- Front and top of the control console on a bench instrument that stands under a shelf 650 mm above the bench. Make 200 a year.
- Datum in mm: left edge x 0, front y 0, bench z 0. Room: x 0 to 208, z 15 to 570, back to the rear panel at y 399. The hood on the left has its front at y 0 and its top at z 570.
- Touch screen: frame 203 x 145, cut-out 192 x 138, to be read and pressed from in front.
- Power switch: 22 mm thread, 25 mm rim, beside or below the screen.
- Flowmeter, fitted from behind with its knob on: body 26 wide, z 193 to 329, against a vertical front. Knob 13 across, at x 104, z 205; scale marks z 237 to 297.
- A side wall and a rib stand inside the two edges.
- Rear panel fixing: x 104, z 558.
- Hand force up to 30 N.

A screen lying on top would have only 80 mm of air under the shelf, so it goes on a slope, 49° from horizontal, between a vertical front and the top. The slope starts at z 376 and is 194 / sin 49° = 257 mm long. The rolled corners, 50 and 15 mm in radius, leave about 231 mm flat. Screen frame and power switch, one above the other, take 177 mm of that.

One sheet of 1.2 mm DC01 makes all three faces: laser cut, flanged, rolled twice, and powder coated with the welded console.

The cut-out leaves strips only 8 mm wide at its sides. The side wall and the rib, welded inside the edges, support them.

The knob's hole is 14 mm, so the 13 mm knob passes through with the meter. Above it a 20 x 82 mm slot shows the whole scale. At the top rear a 20 mm lip hangs down, with a hole for a pressed-in M4 nut.

The part in build123d (millimetres):

```python
"""Console skin. Its left edge, x 0 in the brief, is at x 189 here; y and z are the brief's."""

from math import cos, radians, sin, tan
from build123d import *

CUT, KEEP = Mode.SUBTRACT, Mode.INTERSECT
UP, DOWN, FORE, AFT, PORT, STAR = (0, 0, 1), (0, 0, -1), (0, -1, 0), (0, 1, 0), (-1, 0, 0), (1, 0, 0)
T, BASE_T = 1.2, 2  # sheet; the inside radius of a bend is one thickness
LEFT = -143
SPLIT = 189
RIGHT = 397
SILL, LINTEL, TOP, REAR = 15, 385, 570, 399
DECK, LIP = SILL + BASE_T, 20
HOOD_R, KNEE, KNEE_R, BROW_R, SLOPE = 100, 376, 50, 15, 49
CONSOLE_X = (SPLIT + RIGHT) / 2
SCREEN_CUT = (192, 138)
SCREEN_UP = 140
BUTTON_X = 372
BUTTON_UP = 48
KNOB_Z = 205
SIGHT = (20, 82)
SIGHT_Z = 261
DOOR_T = 17
DOOR_GAP = 14
DOOR_PLAY = 2
FRAME_Y, DOOR_Z = DOOR_T + DOOR_GAP, (SILL + LINTEL - DOOR_PLAY) / 2
GASKET = (210, 344, 36)
HINGE_X = LEFT
HINGE_Y = DOOR_T + DOOR_GAP / 2
HINGE_ZS = (75, 320)
LEAF_T = 2
LEAF_HOLES = [(13, -10), (13, 10)]
CATCH_X = 133
CATCH_Z = 197
CATCH_PITCH = 51
STRIKE_PITCH = 22
CATCH_BASE = 1.8
STRIKE = (34, 9, 2.5)
LINER_X = 99
FLOOR = 29
ROOF = 524
DUCT_Y = 350
FAN_Z = 80
FAN_PITCH = 71.5
FAN_T = 25
VANE_T = 10
FAN_HOLES = [(x, y) for x in (-FAN_PITCH / 2, FAN_PITCH / 2) for y in (-FAN_PITCH / 2, FAN_PITCH / 2)]
TRAVEL = 200
TRAY_END = 245
CHAIN_R = 28
CHAIN_X = -15
SHELF_Z = FLOOR + T + 2 * CHAIN_R
MANIFOLD = (136, 136, 16)
MANIFOLD_Z = 465
CARRIAGE_Z = MANIFOLD_Z + MANIFOLD[2]
CARRIAGE_T = 8
LIFT_PLATE = (136, 50, 10)
STROKE = 145
BUSH_L = 45
BUSH_FLANGE = 5
RUN = STROKE + 4
BUSH_Z = CARRIAGE_Z + CARRIAGE_T + BUSH_FLANGE / 2 - BUSH_L / 2
FOOT_Z = BUSH_Z - RUN - LIFT_PLATE[2]
HATCH, HATCH_Z, HATCH_LAP = (110, 90, 5), FOOT_Z - 55, 16
RELAY_AT = (355, 230, DECK)
SAFETY_AT = (362, 305, DECK)
RELAY_HOLES = [(0, -24), (0, 24)]


def seat(x, y, z, way):
    """A place on a face, with z along the way that a screw's head points."""
    return Plane((x, y, z), z_dir=way).location


def behind(places, grip):
    return [p * Location((0, 0, -grip), (180, 0, 0)) for p in places]


def over(origin, points, z=0, way=UP):
    return [seat(origin[0] + x, origin[1] + y, origin[2] + z, way) for x, y in points]


def on_slope(x, up):
    return Location((x, up * cos(radians(SLOPE)), KNEE + up * sin(radians(SLOPE))), (SLOPE, 0, 0))


def wall(y, x=0, z=0):
    return Plane.XZ.offset(-y).shift_origin((x, y, z))


SCREEN_AT, BUTTON_AT = on_slope(CONSOLE_X, SCREEN_UP), on_slope(BUTTON_X, BUTTON_UP)
CATCH_AT = Plane((CATCH_X, DOOR_T, CATCH_Z), x_dir=UP, z_dir=AFT).location
STRIKE_AT = Plane((CATCH_X, FRAME_Y, CATCH_Z), x_dir=UP, z_dir=FORE).location
HINGES = [Pos(HINGE_X, HINGE_Y, z) for z in HINGE_ZS]
CHAIN_ENDS = [Pos(CHAIN_X, TRAY_END + 14, SHELF_Z), Pos(CHAIN_X, TRAY_END + 14 - TRAVEL / 2, FLOOR + T)]
MAINS_AT = Location((345, REAR + T, 90), (-90, 0, 0))
EARTHS = {"Base": seat(330, 320, SILL, UP), "Divider": seat(SPLIT - T, 355, 120, STAR), "Console rib": seat(SPLIT, 17, 70, STAR),
          "Rear panel": seat(300, REAR + T, 60, FORE)}
FEET = [seat(x, y, SILL, DOWN) for x in (LEFT + 70, RIGHT - 70) for y in (60, 360)]
LEFT_SCREWS, RIGHT_SCREWS = ([seat(x, y, SILL + 13, way) for y in (70, 360)] for x, way in ((LEFT, PORT), (RIGHT, STAR)))
DIVIDER_SCREWS = [seat(SPLIT - 12, y, SILL, DOWN) for y in (70, 360)]
RIB_SCREWS = [seat(SPLIT + T, y, z, STAR) for y, z in ((17, 100), (17, 340), (280, TOP - 16))]
REAR_SEATS = {name: [seat(x, REAR + T, z, AFT) for x in xs for z in zs] for name, xs, zs in (
    ("Hood side", [LEFT + 12], (70, 300, 530)), ("Divider", [SPLIT - 12], (70, 300, 530)), ("Console side", [RIGHT - 12], (70, 300, 530)),
    ("Hood skin", [0], [TOP - 12]), ("Console skin", [CONSOLE_X], [TOP - 12]), ("Base", (-70, CONSOLE_X), [SILL + 13]))}
ROOF_SEATS = [[seat(s * (LINER_X + T), y, ROOF + 10, (s, 0, 0)) for y in (60, 195)] for s in (-1, 1)]
ROOF_SCREWS = sum(ROOF_SEATS, [])
FAN_SCREWS = [seat(x, DUCT_Y + T + VANE_T + FAN_T + BASE_T, FAN_Z + z, AFT) for x, z in FAN_HOLES]
FRAME_HINGE_SCREWS = [p * seat(x, DOOR_GAP / 2 - LEAF_T, z, FORE) for p in HINGES for x, z in LEAF_HOLES]
DOOR_HINGE_SCREWS = [p * seat(x, LEAF_T - DOOR_GAP / 2, z, AFT) for p in HINGES for x, z in LEAF_HOLES]
STRIKE_SCREWS = [STRIKE_AT * Pos(s * STRIKE_PITCH / 2, 0, STRIKE[2]) for s in (-1, 1)]
CATCH_SCREWS = [CATCH_AT * Pos(s * CATCH_PITCH / 2, 0, CATCH_BASE) for s in (-1, 1)]
MIRROR_SCREWS = [seat(s * GASKET[0] / 2, DOOR_T + T, DOOR_Z + z, AFT) for s in (-1, 1) for z in (-110, 0, 110)]
MAINS_SCREWS = [MAINS_AT * Pos(x, 0, 3) for x in (-20, 20)]
RELAY_SCREWS = over(RELAY_AT, RELAY_HOLES, 4) + over(SAFETY_AT, RELAY_HOLES, 4)
HATCH_SCREWS = [seat(s * (HATCH[0] + HATCH_LAP) / 2, REAR + 2 * T, HATCH_Z, AFT) for s in (-1, 1)]
M4_NUTS = {name: behind(places, T + (BASE_T if name == "Base" else T)) for name, places in REAR_SEATS.items()}
M4_NUTS["Base"] += behind(FEET, BASE_T) + behind(LEFT_SCREWS + RIGHT_SCREWS, T + BASE_T) + behind(RELAY_SCREWS, 4 + BASE_T)
M4_NUTS["Divider"] += behind(DIVIDER_SCREWS, BASE_T + T) + behind(RIB_SCREWS, 2 * T)
M4_NUTS["Liner roof"] = behind(ROOF_SCREWS, 2 * T)
M4_NUTS["Liner floor"] = behind(FAN_SCREWS, BASE_T + FAN_T + VANE_T + T)
M3_NUTS = {"Door frame": behind(FRAME_HINGE_SCREWS, LEAF_T + T) + behind(STRIKE_SCREWS, STRIKE[2] + T),
           "Door panel": behind(DOOR_HINGE_SCREWS, LEAF_T + T) + behind(CATCH_SCREWS, CATCH_BASE + T) + behind(MIRROR_SCREWS, 2 * T),
           "Rear panel": behind(MAINS_SCREWS, 3 + T) + behind(HATCH_SCREWS, 2 * T), "Tray end": behind(CHAIN_ENDS[:1], BASE_T)}


def holes(places, d, reach=5):
    with Locations(*places):
        Cylinder(d / 2, 2 * reach, mode=CUT)


def nut_holes(name):
    for table, d in ((M4_NUTS, 5.4), (M3_NUTS, 4.2)):
        if name in table:
            holes(table[name], d)
    if name in EARTHS:
        holes([EARTHS[name]], 4)


def rounded(plane, size, depth, grow=0, mode=Mode.ADD):
    """A rectangle (width, height, corner radius), grown all round, extruded to the back of its plane."""
    with BuildSketch(plane) as section:
        RectangleRounded(size[0] + 2 * grow, size[1] + 2 * grow, size[2] + grow)
    extrude(section.sketch, -depth, mode=mode)


def flange(start, end, inward, up, height=LIP, t=T, ears=0):
    """A square bend and its leg; start and end lie on the outside corner, and the leg runs past them by its ears."""
    run = Vector(end) - Vector(start)
    plane = Plane(start, x_dir=inward, z_dir=Vector(inward).cross(Vector(up)))
    with BuildSketch(plane) as bend:
        with Locations((2 * t, 2 * t)):
            Circle(2 * t)
            Circle(t, mode=CUT)
        Rectangle(2 * t, 2 * t, align=Align.MIN, mode=KEEP)
    extrude(bend.sketch, run.length, dir=run)
    with BuildSketch(Plane(Vector(start) - run.normalized() * ears, x_dir=inward, z_dir=plane.z_dir)) as leg:
        with Locations((0, 2 * t)):
            Rectangle(t, height - 2 * t, align=Align.MIN)
    extrude(leg.sketch, run.length + 2 * ears, dir=run)


def profile(console, inset, x):
    """The side view of hood or console, so far inside its skin."""
    knee = KNEE - inset * tan(radians(45 - SLOPE / 2))
    brow = inset + (TOP - inset - knee) / tan(radians(SLOPE))
    corners = [((inset, knee), KNEE_R), ((brow, TOP - inset), BROW_R)] if console else [((inset, TOP - inset), HOOD_R)]
    with BuildSketch(Plane.YZ.offset(x)) as side:
        Polygon((inset, SILL), (REAR - 2 * T, SILL), (REAR - 2 * T, TOP - inset), *[c for c, _ in corners[::-1]], align=None)
        for corner, radius in corners:
            fillet(side.vertices().sort_by_distance(corner)[0], max(radius - inset, T))
    return side.sketch


with BuildPart() as skin:
    extrude(profile(True, 0, SPLIT), RIGHT - SPLIT, dir=STAR)
    extrude(profile(True, T, SPLIT), RIGHT - SPLIT, dir=STAR, mode=CUT)
    flange((SPLIT, REAR, TOP), (RIGHT, REAR, TOP), FORE, DOWN)
    rounded(Plane(SCREEN_AT), (*SCREEN_CUT, 1), T, mode=CUT)
    with BuildSketch(wall(0, CONSOLE_X, SIGHT_Z)):
        SlotOverall(SIGHT[1], SIGHT[0], rotation=90)
    extrude(amount=-T, mode=CUT)
    holes([BUTTON_AT], 22.3)
    holes([seat(CONSOLE_X, 0, KNOB_Z, FORE)], 14)
    nut_holes("Console skin")

result = skin.part
```
